Under the 4.5 mm steel plate of a bottle clamp, this housing carries the upright shaft of a cam in two bought bushes and limits how far the shaft's lever turns. Measured down from the plate's top on the shaft's axis, the plate has a recess for the upper bush's flange to 1.1 mm and a 12 mm H7 hole below it; the bushes are 10 mm outside and 7.5 mm long, including a flange 15 mm across and 1 mm thick, and face away from each other; the lever's top is at 18 mm, and a lug on it, 2.8 mm wide, rises to 11.6 mm on a radius of 9.3 mm, spans 50° between the centres of its round ends and must be free to travel 115° in all. Seen from above with the clamp's jaws ahead, and counted anticlockwise from the right, the lug's middle stands at 229° when the clamp is open; from there it turns up to 95° clockwise and 20° back. A pin pushes the lever sideways with up to 50 N at 21.5 mm, everything is sprayed daily, and 2,000 are wanted a year.

Two bushes back to back need a bore a little longer than their bodies. It runs from 1.2 to 14.3 mm below the plate's top, which leaves 0.2 mm between the bushes. The spigot ends 0.1 mm under the recess floor, so the upper flange seats on the plate.

The piece is turned from stainless 316 bar, which welds to the plate and stands the spray. An 11.97 mm spigot centres it, and a shoulder against the underside takes the weld all round. Welding may pull the bore, so it is reamed afterwards.

The barrel is 14 mm outside, a 2 mm wall. The pin's 50 N acts 17 mm below the weld, 850 N mm, and stresses the tube with about 4 MPa.

For the stop, a collar 20 mm across and 3 mm high stands at the lower end. A gap 3.2 mm wide is milled through it over 162° between end centres, so the lug gets its 115°. The end centres stand at 111° and 272°, and the housing must be held at that turn while it is welded.

The model, in build123d:

```python
"""Cam housing. The origin is on the shaft's axis at the plate's top; Z points up, Y toward the jaws."""

from math import asin, degrees, radians, tan
from build123d import *

CAM_RANGE = 90  # from open to shut, clockwise seen from the top
SHUT_OVERRUN = 5  # from shut on to its stop
OPEN_OVERRUN = 20  # from open to its stop, the other way: room for the cam to swing past open
PLATE_T = 4.5
HOUSING_HOLE_D = 12
BUSH_SUNK = 0.1
BUSH_D = 10
BUSH_FLANGE_T = 1
BUSH_RECESS_DEPTH = BUSH_FLANGE_T + BUSH_SUNK
HOUSING_D, HOUSING_END, HOUSING_CHAMFER = 14, -14.3, 0.3
SPIGOT_D, SPIGOT_TOP = HOUSING_HOLE_D - 0.03, -BUSH_RECESS_DEPTH - 0.1
COLLAR_D, COLLAR_T = 20, 3
STOP_R, STOP_GAP_WIDTH = 9.3, 3.2
LUG_WIDTH = 2.8
LUG_ARC = 50
LEVER_BOTTOM, LEVER_T = -25, 7
LEVER_DRAFT = 1
LEVER_TURN = -41  # on the cam
LUG_ANGLE = 270  # the lug's middle, on the lever


def nearest(shapes, *points):
    return [shapes.sort_by_distance(point)[0] for point in points]


def stop_gap_ends():
    """The angles between which the gap in the collar runs, from centre to centre of its round ends."""
    lug_r = LUG_WIDTH / 2 - (HOUSING_END - LEVER_BOTTOM - LEVER_T) * tan(radians(LEVER_DRAFT))
    reach = LUG_ARC / 2 - degrees(asin((STOP_GAP_WIDTH / 2 - lug_r) / STOP_R))
    return LUG_ANGLE + LEVER_TURN - CAM_RANGE - SHUT_OVERRUN - reach, LUG_ANGLE + LEVER_TURN + OPEN_OVERRUN + reach


def arc_slot(start, end, width):
    """A slot with round ends on the stop's circle, between two angles."""
    with BuildSketch() as sketch:
        with BuildLine(mode=Mode.PRIVATE) as path:
            CenterArc((0, 0), STOP_R, start, end - start)
        SlotArc(path.wire(), width)
    face = sketch.face()
    return face if face.normal_at().Z > 0 else -face


collar = HOUSING_END + COLLAR_T
with BuildPart() as housing:
    with BuildSketch(Plane.XZ) as section:
        ends = [(SPIGOT_D / 2, SPIGOT_TOP), (BUSH_D / 2, SPIGOT_TOP), (BUSH_D / 2, HOUSING_END)]
        Polygon(
            *ends, (COLLAR_D / 2, HOUSING_END), (COLLAR_D / 2, collar), (HOUSING_D / 2, collar), (HOUSING_D / 2, -PLATE_T),
            (SPIGOT_D / 2, -PLATE_T), align=None)
        chamfer(nearest(section.vertices(), *ends, (COLLAR_D / 2, collar), (COLLAR_D / 2, HOUSING_END)), HOUSING_CHAMFER)
    revolve(axis=Axis.Z)
    extrude(Pos(0, 0, HOUSING_END) * arc_slot(*stop_gap_ends(), STOP_GAP_WIDTH), amount=COLLAR_T, mode=Mode.SUBTRACT)

result = housing.part
```
